The sliding ram of a jack leg has a window in each of two opposite walls, and these must be closed so that no finger or plaster is drawn into the guide as the ram goes up. At the outer face a window measures 50 x 25 mm with 5 mm corners, and is rebated 1.8 mm deep. Below the rebate a ledge 3 mm wide runs all round an opening of 44 x 19 mm, through another 2.4 mm of steel. The ram's flat passes a guide strip with 0.1 mm of play, so nothing may stand proud of it. Inside, the ram is hollow, with several millimetres free behind the wall. The closure meets wet plaster and thumb pressure only. A year's machines take 96.

Nothing may touch the guide strip, so the plug's outer face lies 0.3 mm under flush. Its flange is 1.5 mm thick and rests on the ledge. A push from outside therefore goes into steel, not into the adhesive.

Behind the flange a boss of 43.5 x 18.5 mm fills the opening and reaches 1 mm past the inner wall. It centres the plug while the adhesive sets. All round there is 0.25 mm of room, which takes up the scatter of a printed part and leaves space for glue. The ledge offers about 400 mm² for the bond.

The plug carries almost no load, so PA12 is strong enough, and it can't rust or score the guide. Powder printing makes the stepped shape without tooling, and many fit in one build.

The model, in CadQuery:

```python
"""Window plug."""

import cadquery as cq

RAM_TUBE = 107.95
RAM_W = 106.8
RAM_WALL = 4.76

RAM_BORE = RAM_TUBE - 2 * RAM_WALL
WINDOW_W, WINDOW_Z, WINDOW_LEDGE, WINDOW_REBATE = 50, (145, 170), 3, 1.8


def ram_window(a, b, less=0):
    return (
        cq.Workplane("YZ", origin=(a, 0, sum(WINDOW_Z) / 2))
        .rect(WINDOW_W - 2 * less, WINDOW_Z[1] - WINDOW_Z[0] - 2 * less)
        .extrude(b - a)
        .edges("|X")
        .fillet(5)
    )


floor = RAM_W / 2 - WINDOW_REBATE
result = ram_window(floor, RAM_W / 2 - 0.3, 0.25).union(
    ram_window(RAM_BORE / 2 - 1, floor, WINDOW_LEDGE + 0.25)
)
```
